Upright posts at the open edges of a split furnace's two sheet housings carry its hinges, door stop, latch and keeper, and one design must serve all four places. Each stands between end caps 333 mm apart, whose inner bends have a radius of 1.5 mm, with its centre line 7.5 mm inside a 1.5 mm side wall; measured from mid-height, M5 screws come through this wall at ±59 and ±109 mm for hinges and ±30 mm for the stop, an M6 screw at 0 and a 4 mm dowel at -12 mm, while M4 screws enter both ends on the centre line. A load of 150 N on the door's handle, 282 mm from the hinge axis, puts 150 x 282 / 168 = 250 N sideways on each hinge, and a forced latch puts 333 N on the dowel; 600 are needed a year.

Hinge screws under 250 N need real thread, and the 1.5 mm wall would give M5 fewer than two turns. The post is therefore a solid bar of S235, 15 mm square, sawn, drilled and tapped. With its centre line 7.5 mm from the wall, it lies flat against the sheet.

Bending is no concern. The hinge forces load each end with 250 x 168 / 333 = 126 N, so the moment is at most 126 x 82.5 = 10.4 N m. Where an M5 hole crosses the bar, 375 mm³ of section remains, which gives 28 MPa.

Every post gets all the holes: six M5 and one M6, tapped right through. The pattern is the same above and below the middle, apart from the dowel's seat. That seat is 3.97 mm wide and 11 mm deep, so a 4 mm dowel presses in and cannot fall through.

The ends have M4 threads 12 mm deep. Their edges next to the wall are chamfered by 1.5 mm, because square ones would ride on the caps' inner bends.

CAD program (OpenSCAD, mm):

```openscad
// Front post. Takes hinges and stop on one side of the furnace, latch or keeper on the other

$fn = 96;

SHEET = 1.5;  // painted steel
HALF_H = 336;
POST = [15, 15, HALF_H - 2 * SHEET];
POST_THREAD = 12;
HINGE_Z = [-84, 84];
HINGE_PITCH = 50;
STOP_PITCH = 60;
LATCH_PIN_R = 12;
PIN_SEAT = [3.97, 11];  // diameter, depth
eps = 0.01;

hinge_holes = [for (z = HINGE_Z, s = [-1, 1]) z + s * HINGE_PITCH / 2];
stop_holes = [for (s = [-1, 1]) s * STOP_PITCH / 2];

// A square bar between the end caps; +x lies on the shell, and there the ends clear the caps' bends.
module post_bar() {
    x = POST[0] / 2;
    z = POST[2] / 2;
    c = SHEET;
    difference() {
        rotate([90, 0, 0])
            linear_extrude(POST[1], center = true)
                polygon([[-x, -z], [x - c, -z], [x, c - z], [x, z - c], [x - c, z], [-x, z]]);
        for (end = [-z, z])
            translate([0, 0, end])
                cylinder(h = 2 * POST_THREAD, d = 4, center = true);
    }
}

module cross_hole(z, d) {
    translate([0, 0, z])
        rotate([0, 90, 0])
            cylinder(h = POST[0] + 2 * eps, d = d, center = true);
}

difference() {
    post_bar();
    for (z = concat(hinge_holes, stop_holes))
        cross_hole(z, 5);
    cross_hole(0, 6);
    translate([POST[0] / 2 - PIN_SEAT[1], 0, -LATCH_PIN_R])
        rotate([0, 90, 0])
            cylinder(h = PIN_SEAT[1] + eps, d = PIN_SEAT[0]);
}
```
